This is the roof half of a small toy drone's body; it closes over four folding arms. Datum: ground, body centre, nose toward −y; mm.

- Lower half: seam z 27, y −55.8 to 44, half-width up to 20, and 34 at the ears round the pivots. Its pivot posts (4 mm, tapering to 3.82 at the top) at (±27, ±37) end at z 31.55 and take 1.4 × 5 screws from above. Its screws rise at (±13, −41.8) and (±10.7, −16.8), from faces at z 30.4 and 32.2.
- Arm roots: 7 wide, with a heel of 6.9 radius spreading 42° to each side; top z 30.9, recess 6.2 wide and 1 deep round the post; they swing 100° inward from 30° beyond square.
- Button 9 × 4.6 at (0, 12), hung by a 1.7 eye at (0, 0), z 36.7.
- Tail lens 17 × 10.8 at (0, 39.5).
- Headlights 11 × 6.2 at (±14.3, −51.1, 27.5), facing 45° outward.
- Camera holder 8.4 wide, with a soft ring squeezed to 0.8 on each side; trunnions 2.5, y −50.6, z 27.
- Battery key: x 3.5, top z 27.8, enters from the tail.
- Battery: 27.2 wide, top z 26.8; the roof keeps it from rising.
- Flight board: 30 wide, top z 29; screwed down in front only, so the roof keeps it on its ledges at y 14.
- Folded blades pass above z 40.
- Knock: 15 N, 26.5 from a pivot, downward or against the arm's open stop.
- Yearly: 200,000.

A roof this thin gets its stiffness from shape. I mould it in ABS with 0.9 mm walls and 3° draft, and bevel the shoulders and brow. The spine stands at z 38, more than 2 mm under the folded blades.

The pivots carry the knock. Over each post a 5.8 mm boss dips 0.85 mm into the arm's recess and sleeves the post for 1.5 mm, so the post is supported at its top too. The screw head lies in a well on a 1 mm web. Three ribs under each ear's roof tie the boss to the walls, and a thickened pad backs the arm's open stop.

The button and tail lens get openings through the roof. The headlight windows, camera notch and battery key's notch all open at the seam, so the mould parts straight. A 1.6 mm peg carries the button's eye. Ribs inside keep the headlight lenses in their windows.

CAD program (CadQuery, mm):

```python
"""Upper shell."""

import math
import cadquery as cq

WALL = 1.0  # ribs, bosses and small mouldings
UPPER_WALL, LOWER_WALL, SHELL_RIB = 0.9, 0.95, 0.9  # ABS
SHELL_DRAFT = 3
ARM_DRAFT = 2
RIB_DRAFT = 0.6
EDGE_R, CORNER_R = 0.9, 1.8
LEAD_IN = 0.3
PLAY = 0.1  # a side, between mouldings
DECK = 22
SEAM = 27
EAR_TOP = 34
SPINE_TOP = 38
NOSE_Y, BAY_END, TAIL_Y = -55.8, 44, 49
WAIST = 16.5
CHEEK = [(9.6, NOSE_Y), (18.9, -46.3)]
FLANK = [(20, -12), (WAIST, -2.5), (WAIST, BAY_END)]
TAIL = [(11, TAIL_Y)]
ROOF_ACROSS = [(10.7, SPINE_TOP), (12.8, 36.3), (24, 34.8)]
ROOF_ALONG = [(-58, 32.4), (-38, 36.8), (-26, SPINE_TOP), (30, SPINE_TOP), (52, 35.6)]
BEVEL_Z, BEVEL = 34.4, 35  # the facet along the shoulders' edge
BROW_Z = 31.8  # where the facet over the nose and the headlights starts
BROW_WALL = 1.0
PILOT_D = 1.1
PILOT_DEPTH = 4.8
CLEAR_D = 1.7
SINK_D = 3.1
BOSS_D = 3.0
SHELL_SCREWS = {(side * x, y): z for x, y, z in ((13, -41.8, 30.4), (10.7, -16.8, 32.2)) for side in (-1, 1)}  # and where their bosses meet
PIVOT_X, PIVOT_Y = 27, 37
EAR_R, EAR_ROOT_X = 7, 12
EAR_SLOPE = {"front": (17.7, 33.2), "rear": (12.8, 28.7)}  # where the slanted edge starts and ends along the body
ARM_OPEN = 30
FOLD = 100  # the tips of the front and rear arms stop just short of each other, so the arms fold in any order
UPPER_MOUTH = {"front": FOLD, "rear": 120}  # the upper shell's rear mouths reach on toward the body
POST_D = 4
POST_SPIGOT = 1.5
PIVOT_BOSS_D = 5.8
BOSS_DIP = 1
POST_ROOM = 0.16  # in its sleeve, for the two shells' unlike shrinkage
END_PLAY = 0.3  # of the arm in its ear
EAR_RIBS = {155: 13, 235: 9, 285: 8}  # under the roof: direction and length
HEEL_ANGLE = 42  # a heel on each side of the arm's root meets the open stop squarely, so the ear's wall is pushed along its length
STOP_PAD = 20  # degrees of wall doubled behind that stop
RING_R = 4.7
ARM_W = 7
ARM_H = 7.8
LENS_SIZE, LENS_R, LENS_Z, LENS_PLUG = (11, 6.2), 2.5, 27.5, 1.3
LENS_TAB = (6, 8)
LENS_TAB_T = 1.1
TAIL_LENS_SIZE = (17, 11)
TAIL_LENS_Y = 39.5
TAIL_LENS_R = 3
CAMERA_Y = -50.6
HOLDER_W = 8.4
NOTCH_TOP = 30.3
CHEEK_END = -47.4
TRUNNION_D, TRUNNION_L, CHEEK_T = 2.5, 2.2, 1.2
CORD_SQUEEZED = 0.8
BUTTON_Y = 12
BUTTON_SIZE = (9, 4.6)
BUTTON_R = 1.5
BUTTON_FLOAT = 0.4
STRAP_L = 12
EYE_D = 3.6
PEG_D = 1.6
BOARD_T = 0.8
BOARD_Z = 28.2
BOARD_TOP = BOARD_Z + BOARD_T
LEDGE_Y = (1, 14)
KEEPER_W = 2.2
PACK_W = 27.2
BAY_HALF = PACK_W / 2 + 2 * PLAY
BAY_RIB, BAY_RIB_L = (6, 30), 2
KEY_X = 3.5
KEY_NOTCH = (3, 1.8)
CORNERS = [("front", -1), ("front", 1), ("rear", -1), ("rear", 1)]


def tan(degrees):
    return math.tan(math.radians(degrees))


def polar(r, degrees, at=(0, 0)):
    return at[0] + r * math.cos(math.radians(degrees)), at[1] + r * math.sin(math.radians(degrees))


def both_sides(half):
    return [*half, *((-x, y) for x, y in reversed(half))]


def outline(points, inset=0.0, rounds=(), plane="XY"):
    """A polygon with some corners rounded (index, radius), moved in by inset."""
    area = sum(a[0] * b[1] - b[0] * a[1] for a, b in zip(points, [*points[1:], points[0]]))
    corners = [cq.Vector(x, y, 0) for x, y in points]
    face = cq.Face.makeFromWires(cq.Wire.makePolygon(corners if area > 0 else corners[::-1], close=True))
    for index, radius in rounds:
        nearest = min(face.Vertices(), key=lambda v: v.Center().sub(corners[index]).Length)
        face = face.fillet2D(radius, [nearest])
    wire = face.outerWire()
    if inset:
        wire = wire.offset2D(-inset, "intersection")[0]
    plan = cq.Workplane(plane)
    return plan.add(wire.moved(plan.plane.location)).toPending()


def sector(r, middle, half):
    return (
        cq.Workplane("XY")
        .lineTo(*polar(r, middle - half))
        .threePointArc(polar(r, middle), polar(r, middle + half))
        .close()
    )


def rounded(size, r, gap):
    """A rounded rectangle, larger by that gap on each side."""
    return cq.Sketch().rect(size[0] + 2 * gap, size[1] + 2 * gap).vertices().fillet(r)


def drafted(plan, z0, z1, angle):
    """The plan at height z0, drawn up or down to z1 and narrowing by the draft angle."""
    solid = plan.extrude(abs(z1 - z0), taper=angle)
    return (solid if z1 > z0 else solid.mirror("XY")).translate((0, 0, z0))


def prism(plan, half=60):
    return plan.extrude(2 * half).translate(plan.plane.zDir.multiply(-half))


def boss(at, d, root, tip, angle=RIB_DRAFT):
    """A drafted round boss or core pin, d across at its tip."""
    length = abs(tip - root)
    return cq.Workplane(
        obj=cq.Solid.makeCone(d / 2 + length * tan(angle), d / 2, length, cq.Vector(*at, root), cq.Vector(0, 0, tip - root))
    )


def rib(at, size, root, tip, turn=0.0, angle=RIB_DRAFT):
    """A drafted rib or slot, of that size in plan at its tip."""
    grow = 2 * abs(tip - root) * tan(angle)
    plan = cq.Workplane("XY").rect(size[0] + grow, size[1] + grow)
    return drafted(plan, root, tip, angle).rotate((0, 0, 0), (0, 0, 1), turn).translate((*at, 0))


def bore(at, d, z0, z1):
    return cq.Workplane("XY", origin=(*at, z0)).circle(d / 2).extrude(z1 - z0)


def lead_in(at, d, mouth, size=LEAD_IN):
    """The chamfer at the mouth of a hole that runs up."""
    return cq.Workplane(
        obj=cq.Solid.makeCone(d / 2 + size, d / 2 - 0.2, size + 0.2, cq.Vector(*at, mouth), cq.Vector(0, 0, 1))
    )


def pilot(at, mouth, floor):
    """The drafted pilot hole of a thread-forming screw."""
    return boss(at, PILOT_D - abs(floor - mouth) * tan(RIB_DRAFT), mouth, floor).union(lead_in(at, PILOT_D, mouth, 0.15))


def pivot(end, side):
    return side * PIVOT_X, -PIVOT_Y if end == "front" else PIVOT_Y


def fold_way(end, side):
    """1 if the arm folds anticlockwise, seen from above."""
    return side if end == "front" else -side


def heading(end, side, folded):
    """The arm's direction in plan when it is folded by so many degrees."""
    return (0 if side > 0 else 180) + fold_way(end, side) * (folded - ARM_OPEN)


def in_ear(corner, shape):
    """What is built for the front ear at +x, about its pivot, mirrored into that corner."""
    shape = shape.mirror("YZ") if corner[1] < 0 else shape
    return (shape.mirror("XZ") if corner[0] == "rear" else shape).translate((*pivot(*corner), 0))


def headlight_plane(side):
    """On the nose's slanted face, z pointing inward."""
    (x0, y0), (x1, y1) = CHEEK
    inward = cq.Vector(side * (y0 - y1), x1 - x0, 0).normalized()
    return cq.Plane(
        origin=(side * (x0 + x1) / 2, (y0 + y1) / 2, LENS_Z),
        xDir=cq.Vector(0, 0, 1).cross(inward),
        normal=inward,
    )


def body_plan(half, inset):
    points = both_sides(half)
    rounds = [(k, CORNER_R) for k, (_, y) in enumerate(points) if y != BAY_END]
    return outline(points, inset, rounds)


def ear(end, side, inset):
    """One half of an arm's ear, from the seam to its flat face."""
    way = -1 if end == "front" else 1
    start, corner = EAR_SLOPE[end]
    points = [(EAR_ROOT_X, PIVOT_Y + EAR_R), (PIVOT_X + EAR_R, PIVOT_Y + EAR_R), (PIVOT_X + EAR_R, corner), (EAR_ROOT_X, start)]
    plan = outline([(side * x, way * y) for x, y in points], inset, [(1, EAR_R), (2, EAR_R - 1)])
    half = drafted(plan, SEAM, EAR_TOP - inset, SHELL_DRAFT)
    if not inset:
        half = half.faces(">Z").edges().filter(lambda e: abs(e.Center().x) > EAR_ROOT_X + 1).fillet(EDGE_R)
    return half


def ear_mouth(end, side, to_z, sweep=FOLD):
    """The opening that the arm sweeps; its ends are the arm's stops, but the rear mouths run on 20 degrees past the folded arm."""
    at, way, half = pivot(end, side), fold_way(end, side), ARM_W / 2 + 0.02
    first, last = heading(end, side, 0), heading(end, side, sweep)
    stop, far = first - way * (HEEL_ANGLE + 0.2), polar(half, last + way * 90, at)
    points = [polar(1, stop, at), polar(20, stop, at), polar(30, (first + last) / 2, at), polar(22, last, far), far]
    return drafted(outline(points), SEAM, to_z, ARM_DRAFT).faces(">Z").edges().fillet(EDGE_R / 2)


def headlight_window(side):
    return (
        cq.Workplane(headlight_plane(side))
        .workplane(offset=-1)
        .placeSketch(rounded(LENS_SIZE, LENS_R + PLAY, PLAY))
        .extrude(1 + LENS_PLUG + PLAY)
    )


def lens_keeper(side, root, tip):
    """The rib behind a headlight lens's tab."""
    plane = headlight_plane(side)
    at = plane.toWorldCoords((0, 0, LENS_PLUG + LENS_TAB_T + PLAY + WALL / 2))
    return rib((at.x, at.y), (LENS_TAB[0], WALL), root, tip, math.degrees(math.atan2(plane.xDir.y, plane.xDir.x)))


def camera_cheeks(root):
    """The two walls that carry the camera's trunnions."""
    x, y0 = HOLDER_W / 2 + CORD_SQUEEZED + CHEEK_T / 2, NOSE_Y + WALL * 0.7
    return [rib((side * x, (y0 + CHEEK_END) / 2), (CHEEK_T, CHEEK_END - y0), root, SEAM) for side in (-1, 1)]


def trunnion_seat():
    reach = HOLDER_W / 2 + TRUNNION_L + PLAY
    return cq.Workplane("YZ", origin=(-reach, CAMERA_Y, SEAM)).circle(TRUNNION_D / 2 + PLAY).extrude(2 * reach)


def upper_form(inset=0.0):
    """The upper shell's outer body, or with an inset the room inside it."""
    across = both_sides([*ROOF_ACROSS, (ROOF_ACROSS[-1][0], DECK)])
    along = [*ROOF_ALONG, (ROOF_ALONG[-1][0], DECK), (ROOF_ALONG[0][0], DECK)]
    bevel_foot = (BEVEL_Z - SEAM) * (tan(SHELL_DRAFT) - tan(BEVEL)) + inset / math.cos(math.radians(BEVEL))
    brow_foot = (BROW_Z - SEAM) * (tan(SHELL_DRAFT) - tan(BEVEL)) + inset * BROW_WALL / UPPER_WALL / math.cos(math.radians(BEVEL))
    wide = polar(30, math.degrees(math.atan2(CHEEK[1][1] - CHEEK[0][1], CHEEK[1][0] - CHEEK[0][0])), CHEEK[0])
    brow = both_sides([CHEEK[0], wide, (wide[0], 2 * TAIL_Y)])
    form = (
        drafted(body_plan(CHEEK + FLANK + TAIL, inset), SEAM, SPINE_TOP + 1, SHELL_DRAFT)
        .intersect(prism(outline(across, inset, plane="XZ")))
        .intersect(prism(outline(along, inset, plane="YZ")))
        .intersect(drafted(outline(both_sides(CHEEK + FLANK + TAIL), bevel_foot), SEAM, SPINE_TOP + 1, BEVEL))
        .intersect(drafted(outline(brow, brow_foot), SEAM, SPINE_TOP + 1, BEVEL))
    )
    for end, side in CORNERS:
        form = form.union(ear(end, side, inset))
    return form


ARM_ROOF = DECK + LOWER_WALL + ARM_H + END_PLAY
POST_TOP = ARM_ROOF - BOSS_DIP + POST_SPIGOT
PIVOT_SEAT = POST_TOP + WALL
BUTTON_Z = SPINE_TOP - UPPER_WALL - BUTTON_FLOAT  # clear of the roof, so that no stack of tolerances holds the switch down


def upper_sinks():
    """The wells in which the pivot screws' heads lie."""
    return [boss(pivot(*corner), SINK_D, EAR_TOP + 1, PIVOT_SEAT) for corner in CORNERS]


def post(corner, root, grown=0.0):
    return boss(pivot(*corner), POST_D + grown - 2 * (POST_TOP - DECK - LOWER_WALL) * tan(RIB_DRAFT), root, POST_TOP)


def stop_pad(root, tip, mouth):
    """Doubles the ear's wall behind the open stop, in the ear's axes."""
    return (
        drafted(sector(EAR_R, -ARM_OPEN - HEEL_ANGLE - STOP_PAD / 4, STOP_PAD * 3 / 4), root, tip, RIB_DRAFT)
        .cut(ear_mouth("front", 1, mouth).translate((-PIVOT_X, PIVOT_Y, 0)))
        .cut(boss((0, 0), 2 * (RING_R + 3 * PLAY), tip, root))
        .cut(rib(polar(RING_R, -ARM_OPEN), (2 * RING_R, ARM_W + PLAY), tip, root, -ARM_OPEN))  # its corner clears the arm's side, so that only the heel meets it
    )


def ear_bracing():
    """Under an ear's roof: the pivot boss, its ribs and the stop's pad."""
    bracing = boss((0, 0), PIVOT_BOSS_D, EAR_TOP, ARM_ROOF - BOSS_DIP).union(stop_pad(EAR_TOP, SEAM, ARM_ROOF))
    for angle, length in EAR_RIBS.items():
        bracing = bracing.union(rib(polar(length / 2, angle), (length, SHELL_RIB), SPINE_TOP - WALL / 2, ARM_ROOF, angle))
    return bracing


roof = SPINE_TOP - WALL / 2
bracing = ear_bracing()
peg = (0, BUTTON_Y - STRAP_L)
details = [in_ear(corner, bracing) for corner in CORNERS]
details += [boss(at, BOSS_D, roof, meet) for at, meet in SHELL_SCREWS.items()]
details += camera_cheeks(roof)
for side in (-1, 1):
    details += [
        lens_keeper(side, roof, LENS_Z + LENS_SIZE[1] / 2),
        rib((side * (BAY_HALF + KEEPER_W / 2), LEDGE_Y[1]), (KEEPER_W, SHELL_RIB), roof, BOARD_TOP + PLAY),
        rib((side * BAY_RIB[0], BAY_RIB[1]), (SHELL_RIB, BAY_RIB_L), roof, SEAM),
    ]
details += [boss(peg, EYE_D - WALL / 2, roof, BUTTON_Z), boss(peg, PEG_D, BUTTON_Z, BUTTON_Z - WALL - LEAD_IN)]

inside = cq.Workplane("XY")
for detail in details:
    inside = inside.union(detail)
inside = inside.intersect(upper_form(WALL / 2))

shell = upper_form().cut(upper_form(UPPER_WALL))
for corner in CORNERS:
    shell = shell.cut(ear_mouth(*corner, ARM_ROOF, UPPER_MOUTH[corner[0]]))
for side in (-1, 1):
    shell = shell.cut(headlight_window(side))
shell = (
    shell.cut(rib((0, NOSE_Y), (HOLDER_W + 4 * PLAY, 4), SEAM, NOTCH_TOP, angle=1))
    .cut(rib((KEY_X, TAIL_Y), (KEY_NOTCH[0], 4), SEAM, SEAM + KEY_NOTCH[1], angle=SHELL_DRAFT))
    .union(inside)
    .cut(trunnion_seat())
)
for sink in upper_sinks():
    shell = shell.cut(sink)
for corner in CORNERS:
    shell = shell.cut(post(corner, SEAM, POST_ROOM)).cut(bore(pivot(*corner), CLEAR_D, ARM_ROOF, EAR_TOP))
for at, meet in SHELL_SCREWS.items():
    shell = shell.cut(pilot(at, meet, meet + PILOT_DEPTH))

button_window = (
    cq.Workplane("XY", origin=(0, BUTTON_Y, SPINE_TOP - 4))
    .placeSketch(rounded(BUTTON_SIZE, BUTTON_R + PLAY, 1.5 * PLAY))
    .extrude(5)
)
tail_window = (
    cq.Workplane("XY", origin=(0, TAIL_LENS_Y, SPINE_TOP - 4))
    .placeSketch(rounded(TAIL_LENS_SIZE, TAIL_LENS_R + PLAY, PLAY))
    .extrude(5)
)

result = shell.cut(button_window).cut(tail_window)
```
